Background: a generator cabinet is open at the rear for service, and its exhaust fan hangs on the cover that closes it. Sizes in mm from the middle of the opening, seen from behind.

- Opening 710 wide and 550 high, framed by 50 square tube.
- M5 threads in the upper and lower tubes at x ±105 and ±315, y ±300.
- Fan: 200 square, 1.6 kg, centred at (-240, 140), blowing outward 350 m³/h through a 192 bore. Its M5 threads lie on a 170 square. Its wheel starts 20 behind the cover.
- No opening in the cover wider than 10.
- The fan runs on 220 V, so the cover is earthed: an M6 weld stud goes on its inside at (-290, -180).
- The cover comes off for service and must stay inside the tubes' outer edges, x ±405, y ±325.
- Indoor air, some dust. 200 covers a year.

This is a light cover that only carries a 1.6 kg fan, so 1.2 mm DC01 sheet will do. At 200 a year I keep it flat and laser cut the air outlet too, which needs no tool.

The sheet is 740 x 630 mm with 5 mm corners. It laps the side tubes by 15 mm and the upper and lower ones by 40 mm, so the screws at y ±300 sit 15 mm from its edges. Eight 5.5 mm holes take them.

In front of the fan are two columns of fifteen slots, 72 x 8 mm at 11 mm pitch. A 10 mm slot would let a finger reach the fan's wheel. One of 8 mm lets in only a fingertip, for which ISO 13857 asks 20 mm to the wheel, and it lies that far behind. This leaves 8 of every 11 mm open to the air. A 6 mm web between the columns halves the length of the 3 mm bars, so they stay stiff. Four more 5.5 mm holes on the 170 mm square hold the fan. The earth stud is welded on after cutting and needs no hole.

The model, in CadQuery:

```python
"""Rear panel."""

import cadquery as cq


def grid(us, vs):
    return [(u, v) for u in us for v in vs]


def both(u):
    return (-u, u)


def row(count, pitch, middle=0):
    return [middle + (k - (count - 1) / 2) * pitch for k in range(count)]


CLEAR = {3: 3.4, 4: 4.5, 5: 5.5, 6: 6.6, 8: 9, 10: 11, 12: 13.5}
BASE_W = 810
BASE_H = 740
TUBE = 50
FLOOR_Z = 140
OPEN_W = BASE_W - 2 * TUBE
OPEN_H = BASE_H - TUBE - FLOOR_Z
COVER_T, COVER_LAP = 1.2, 15
COVER_H = OPEN_H + TUBE + 2 * COVER_LAP
REAR_SCREW_X = row(4, 210)
FAN_AT = (-240, 140)
FAN_SCREWS = grid(both(85), both(85))
FAN_SLOT = (72, 8)
FAN_SLOTS = grid(both(39), row(15, 11))


def cover_screws(xs):
    return grid(xs, both((OPEN_H + TUBE) / 2))


def about(centre, points):
    return [(centre[0] + u, centre[1] + v) for u, v in points]


def cover_sheet(width, xs):
    return (
        cq.Workplane("XY", origin=(0, 0, -COVER_T))
        .rect(width, COVER_H)
        .extrude(COVER_T)
        .edges("|Z")
        .fillet(5)
        .faces(">Z")
        .workplane(origin=(0, 0, 0))
        .pushPoints(cover_screws(xs))
        .hole(CLEAR[5])
    )


fan_slots = (
    cq.Workplane("XY", origin=(0, 0, -COVER_T))
    .pushPoints(about(FAN_AT, FAN_SLOTS))
    .rect(*FAN_SLOT)
    .extrude(COVER_T)
    .edges("|Z")
    .fillet(3)
)

result = (
    cover_sheet(OPEN_W + 2 * COVER_LAP, REAR_SCREW_X)
    .cut(fan_slots)
    .faces(">Z")
    .workplane(origin=(0, 0, 0))
    .pushPoints(about(FAN_AT, FAN_SCREWS))
    .hole(CLEAR[5])
)
```
